Holder for the wet cloth under the rear of a round floor robot. The owner pulls it off after each wet clean. 60,000 a year.

x runs rearward from the body's centre; z is from the floor.

- Chassis underside at z = 13, 2.2 mm thick, with four slots 5.4 mm long in x and 2.65 wide. They lie at x = 66 and 104; their outer edges are at y = ±138 and ±78.
- Cloth: 4 mm thick, to be pressed lightly on the floor over the widest possible area, and washable apart from the holder.
- It is held by two hook-and-loop tapes, 25 × 100 × 1.5 mm closed.
- Six water spouts at x = 66, y = ±25, ±75 and ±125, with tips at z = 6.2, hang from a bar whose underside is at z = 9.2. Drops must reach the cloth.
- Room: x above 40, within the body's 175 mm radius.
- Removal by hand, without tools, with wet fingers.

Its underside sets the pressure on the cloth. I put it at z = 3.7, so the 4 mm cloth is squeezed by 0.3 mm: contact everywhere, but little drag.

The plate is ABS, 2 mm thick, with a radius of 166 mm and a straight front at x = 48. A 1.5 mm rim rises to the chassis and stiffens it like a tray, and the water bar hangs in the hollow. Six 6 mm holes under the spouts let the drops through. The tapes lie in recesses 1.5 mm deep; on a flat face they would press two hard strips into the floor.

Four hooks, about 1.4 mm thick, reach through the slots and catch by 0.45 mm. Over 9.5 mm they strain by 3 × 0.45 × 1.35 / (2 × 9.5²) = 1.0 %, which ABS bears daily. Their catches slope, so they let go under a firm pull. A 30 mm wide tab at the tail reaches x = 174, just inside the body, and peels the rear hooks off first.

The part in CadQuery (millimetres):

```python
"""Mop plate."""

import math
import cadquery as cq

THIN = 2.0
DRAFT = 0.6
PASS_OFF = 3
RIB_COVE = 0.6
SIDES = (-1, 1)  # left, right
FLOOR_LO = 13
FLOOR = 15.2
SOFT_HOOK, SOFT_BARB, RETURN = (5, 1.4), 0.45, 0.55  # width and thickness, catch, and rise of the ramp under it: the plate pulls off by hand
SOFT_ROOT = 5.8  # width of their windows, from which the hooks taper
MOP_X = 48
MOP_R = 166
MOP_Z = 3.7
MOP_TAB, TAPE = (174, 30), (25, 100, 1.5)  # finger tab at the tail: reach, width; the tapes lie in recesses
BAR_X = 66
JETS = [(BAR_X, y) for y in range(-125, 126, 50)]
MOP_HOOKS = [(x, s * y) for x, y in ((66, 138), (104, 78)) for s in SIDES]
MOP_TAPES = [(84, s * 60) for s in SIDES]
MOP_CORNER = 10


def mop_plan(z, by=0.0):
    """The disc's segment beyond MOP_X with rounded corners, grown by a margin, drawn at height z."""
    r, corner = MOP_R + by, MOP_CORNER + by
    cx = MOP_X + MOP_CORNER
    cy = math.sqrt((MOP_R - MOP_CORNER) ** 2 - cx**2)
    a = math.atan2(cy, cx)
    m = (a + math.pi) / 2
    tx, ty = r * math.cos(a), r * math.sin(a)
    mx, my = cx + corner * math.cos(m), cy + corner * math.sin(m)
    return (
        cq.Workplane("XY", origin=(0, 0, z))
        .moveTo(MOP_X - by, -cy)
        .threePointArc((mx, -my), (tx, -ty))
        .threePointArc((r, 0), (tx, ty))
        .threePointArc((mx, my), (MOP_X - by, cy))
        .close()
    )


def at_mop_hooks(profile):
    """A profile (distance outward from the hook's face, z) at each of the four hooks, with leaning sides."""
    solids = []
    for x, y in MOP_HOOKS:
        sides = (
            cq.Workplane("XY", origin=(x, y, MOP_Z))
            .rect(SOFT_ROOT, 10)
            .extrude(20 - MOP_Z, taper=PASS_OFF)
        )
        solids.append(
            cq.Workplane("YZ", origin=(x - 8, 0, 0))
            .polyline([(y + math.copysign(1, y) * u, z) for u, z in profile])
            .close()
            .extrude(16)
            .intersect(sides)
        )
    return solids


top, thick, barb = MOP_Z + THIN, SOFT_HOOK[1], SOFT_BARB + 0.05

# plate with its finger tab
tab_length = MOP_TAB[0] - (MOP_R - 10)
tab = (
    cq.Workplane("XY", origin=(MOP_TAB[0] - tab_length / 2, 0, MOP_Z))
    .rect(tab_length, MOP_TAB[1])
    .extrude(THIN)
    .edges("|Z")
    .fillet(6)
)
plate = mop_plan(MOP_Z).extrude(THIN).union(tab)

# drafted rim around a rounded room
plate = plate.union(mop_plan(top).extrude(FLOOR_LO - top, taper=DRAFT))
room = (
    mop_plan(FLOOR_LO, -1.5)
    .extrude(top - FLOOR_LO, taper=DRAFT)
    .faces("<Z")
    .edges()
    .fillet(RIB_COVE)
)
plate = plate.cut(room)

# tape recesses
tape_pads = (
    cq.Workplane("XY", origin=(0, 0, top))
    .pushPoints(MOP_TAPES)
    .rect(TAPE[0] + 4, TAPE[1] + 4)
    .extrude(TAPE[2] - 0.2)
    .edges("|Z")
    .fillet(2)
)
tape_recesses = (
    cq.Workplane("XY", origin=(0, 0, MOP_Z))
    .pushPoints(MOP_TAPES)
    .rect(TAPE[0] + 0.6, TAPE[1] + 0.6)
    .extrude(TAPE[2])
)
plate = plate.union(tape_pads).cut(tape_recesses)

# jet holes
jets = cq.Workplane("XY", origin=(0, 0, MOP_Z)).pushPoints(JETS).circle(6 / 2).extrude(THIN)
plate = plate.cut(jets)

# hooks and their windows
for hook in at_mop_hooks([(-thick - 0.05, top), (0, top), (0, FLOOR), (barb, FLOOR + RETURN), (barb, FLOOR + RETURN + 0.3), (-0.2, FLOOR + 2.8), (0.1 - thick, FLOOR + 2.8)]):
    plate = plate.union(hook)
for window in at_mop_hooks([(-0.12, MOP_Z), (0, FLOOR), (0.9, FLOOR), (1.8, MOP_Z)]):
    plate = plate.cut(window)

result = plate
```
